At the elbow end of a robot's upper arm, twelve screw heads and a grease plug lie in a round recess. It needs a lid that keeps dirt out and looks like part of the arm.

Datum: the surrounding cast floor. The lid's seat is a bore of Ø123, 3 mm deep, with a ledge that runs in to Ø100. The ledge has three M3 threads, 7 mm deep, on Ø111, one of them at 0°. Inside Ø100 the recess goes down to 16 mm, and the screw heads come up to 6.4 mm below the floor.

Nothing may stand above the floor. The arm is painted, so the lid may stick, and there is no edge to prise at. Somebody may lean on it: 200 N on a 20 mm patch. Need: 400 a year.

The lid is a flat disc, Ø122 and 3 mm thick, which fills its seat flush and leaves 0.5 mm all round for paint. It is laser-cut from S235, then drilled, countersunk and tapped in a jig.

Leaning on the middle is the only load. For a plate held at Ø100, 200 N on a 20 mm patch gives about 33 MPa, so 3 mm of steel is ample, and it stays clear of the screw heads by 3.4 mm.

Three countersunk M3 screws keep the face smooth; their 6.8 mm cones are 1.7 mm deep. To get a stuck lid out there is an M4 thread on the same circle, at 180°, midway between two screws. A screw driven through it bears on the ledge and lifts the disc.

The model, in CadQuery:

```python
"""J3 hub cover. z = 0 is its underside, on the ledge; the cast floor lies at z = 3, and z points out of the recess."""

import cadquery as cq

CLEAR = {3: 3.4, 4: 4.5, 5: 5.5, 6: 6.6, 8: 9, 10: 11}
HUB_COVER_T = 3
recess = 100  # for the screw heads
cover = 122
pcd, count, thread = (cover + recess) / 2, 3, 3

result = (
    cq.Workplane("XY")
    .circle(cover / 2)
    .extrude(HUB_COVER_T)
    .faces(">Z")
    .workplane(origin=(0, 0, HUB_COVER_T))
    .polarArray(pcd / 2, 0, 360, count)
    .cskHole(CLEAR[thread], 6.8, 90)
    # An M4 screw in this thread bears on the ledge and lifts the cover out.
    .faces(">Z")
    .workplane(origin=(0, 0, HUB_COVER_T))
    .pushPoints([(-pcd / 2, 0)])
    .hole(4)
)
```
